Close the back of a robot arm's wrist box so that the motor inside is covered but can still be reached. Datum: the box's rear rim.

The rim is 20.5 mm high outside. Its opening is 45.25 mm wide and 16.15 mm high. Two side ears continue backward from the box, also 45.25 mm apart at the rim. Each has a slot through it, starting at the rim: 2.2 mm front to back and 7 mm high, centred on the height.

The motor ends 3 mm inside the rim. Behind, the forearm's tail swings past 4.8 mm from the rim. A flat lead, 3.7 × 1.2 mm with a plug already on its end, leaves the box upward between the ears. There is no load except handling. Students should be able to fit and remove it without fasteners. 4,000 a year.

No load and no fasteners point to a snap-in plate, moulded in ABS so that its springs are part of it. It is 2 mm thick, 45.05 × 20.5 mm, and leaves 2.8 mm to the passing forearm.

Slits 1 mm wide free an arm at each end, 1.4 mm thick. A barb on each arm enters the ear's slot and catches by 0.5 mm. With about 10.5 mm between root and barb, the strain on entry is 1.5 × 1.4 × 0.5 / 10.5² = 1 %, which ABS can take repeatedly. Pushing the barbs back through the slots releases the plate.

The barbs alone would let it slide up and down. Four ribs, 1.5 mm high, enter the opening with 0.15 mm of play and stay clear of the motor. A notch, 6 × 4 mm and open at the top edge, lets the lead lie in without threading its plug.

The model, in CadQuery:

```python
"""Wrist plate. Closes the wrist from behind. Four ribs enter the box and give it its height; at each end a barb on a spring arm snaps into an ear's slot, and is pushed back through it. The box's rear rim lies at z = 0; +z points backward, away from the box, and +y up."""

import math
import cadquery as cq

WALL = 2
DRAFT = 0.5
SLOPE = math.tan(math.radians(DRAFT))
SEAT = 0.05  # room between a drafted wall and what seats on it
LEAD_IN = 0.3
LIP_PLAY = 0.15
CHEEK_WIDTH = 20.5
FORK_GAP = 45.5
RIB_T = 1.5
WRIST_BACK = 20
PLATE_BARB, PLATE_PLAY, PLATE_NOTCH = 0.5, 0.1, (6, 4)
ARM_T, ARM_SLIT, ARM_ROOT, ARM_TIP, BARB_WIDTH = 1.4, 1, 8.25, -3.3, 2
PLATE_RIB_X, PLATE_RIB, PLATE_RIB_HEIGHT = 11.5, 14, 1.5
WRIST_WIDTH = FORK_GAP + 2 * (WALL + SEAT)

opening = CHEEK_WIDTH - 2 * WALL - 2 * WRIST_BACK * SLOPE
half = WRIST_WIDTH / 2 - WALL - WRIST_BACK * SLOPE - PLATE_PLAY

notch = (
    cq.Workplane("XY", origin=(0, CHEEK_WIDTH / 2, 0))
    .rect(PLATE_NOTCH[0], 2 * PLATE_NOTCH[1])
    .extrude(WALL)
    .edges("|Z")
    .fillet(1)
)
slit_x, slit_end = half - ARM_T - ARM_SLIT / 2, ARM_TIP - ARM_SLIT
slit_y = (ARM_ROOT + slit_end) / 2
slit_end_y = slit_end + ARM_SLIT / 2
plate = (
    cq.Workplane("XY")
    .rect(2 * half, CHEEK_WIDTH)
    .extrude(WALL)
    .cut(notch)
    .pushPoints([(-slit_x, slit_y), (slit_x, slit_y)])
    .slot2D(ARM_ROOT - slit_end, ARM_SLIT, 90)
    .cutThruAll()
    .pushPoints([(-half, slit_end_y), (half, slit_end_y)])
    .rect(2 * (half - slit_x), ARM_SLIT)
    .cutThruAll()
)

tip = half + PLATE_PLAY + PLATE_BARB
barbs = (
    cq.Workplane("XZ", origin=(0, ARM_TIP, 0))
    .polyline([(half, 0), (tip, WALL - 0.6), (tip, WALL), (half, WALL)])
    .close()
    .extrude(-BARB_WIDTH)
    .mirror("YZ", union=True)
)

ribs = (
    cq.Workplane("XY")
    .rarray(2 * PLATE_RIB_X, opening - 2 * LIP_PLAY - RIB_T, 2, 2)
    .rect(PLATE_RIB, RIB_T)
    .extrude(-PLATE_RIB_HEIGHT, taper=DRAFT)
)

result = plate.union(barbs).union(ribs).faces("<Z").edges().chamfer(LEAD_IN)
```
